Please design the rib that ties a track drive's mounting plate to the main frame of a crawler rig.

The plate and the frame's web are parallel and upright, with 41 mm between their faces. Measured from the drive's axis, one rib stands 112 mm ahead and one 112 mm behind. The drive's round case, 100 mm in radius, reaches into the gap between them and must stay clear. So must the tips of its M16 bolts, which come 6 mm through the plate: the nearest to each rib are 134 mm ahead of or behind the axis, 55 mm above and below it.

At the rear rib, the mounting plate is an arc of 185 mm radius about the axis. The web's lower edge is 90 mm below the axis; the web continues far above it.

Each pair should be able to take the drive's whole 7 kN m. The place is packed with wet mud. Yearly need: 240.

A plain rectangle does this: 41 × 210 mm, laser-cut from 19 mm S355, welded on its edges and painted. The same piece fits all four places.

The thickness leaves 2.5 mm to the drive's case. The height runs from about 80 mm below the axis to 130 mm above. That stays 10 mm over the web's lower edge and about 9 mm inside the plate's arc, so there is a ledge for the weld at both ends.

If the two ribs alone take the torque, each carries 7 kN m / 0.224 m = 31 kN. Over 19 × 210 mm this is 8 MPa in shear. Bending across the short gap adds 31 kN × 41 mm / 140,000 mm³ = 9 MPa. The rib is therefore stiff rather than highly stressed, and it needs no holes or shaped corners.

Along the mounting plate the weld cannot run unbroken. A 5 mm fillet would foul the drive's case on the rib's inner side, and the bolts on its outer side, where only 4 mm is free. Leave out the inner weld for 35 mm above and below the axis, and the outer one from 40 to 70 mm above and below it. About 290 mm of weld with a 3.5 mm throat remains, and 31 kN puts about 30 MPa of shear on it. Wet mud would creep into the gaps in the weld and rust the joint, so fill them with seam sealer, wiped flush, between primer and top coat.

CAD program (FreeCAD, mm):

```python
"""Drive rib. x = 0 is the rib's middle, y runs out from the rig's middle, and z up from the ground; the drive's axis is at z = 289.5."""

import FreeCAD as App
import Part
from FreeCAD import Vector

T19 = 19.05
BELLY_Z = 200
WEB_Y = 390
TRACK_Y = 575
CHANNEL_Y = 125
DRIVE_Y = TRACK_Y - CHANNEL_Y
DRIVE_RIB_ZS = (BELLY_Z + 10, 420)

# two of them box the drive plate to the frame's web
rib = Part.makeBox(
    T19,
    DRIVE_Y - T19 - WEB_Y,
    DRIVE_RIB_ZS[1] - DRIVE_RIB_ZS[0],
    Vector(-T19 / 2, WEB_Y, DRIVE_RIB_ZS[0]),
)

result = rib
Part.show(result)
```
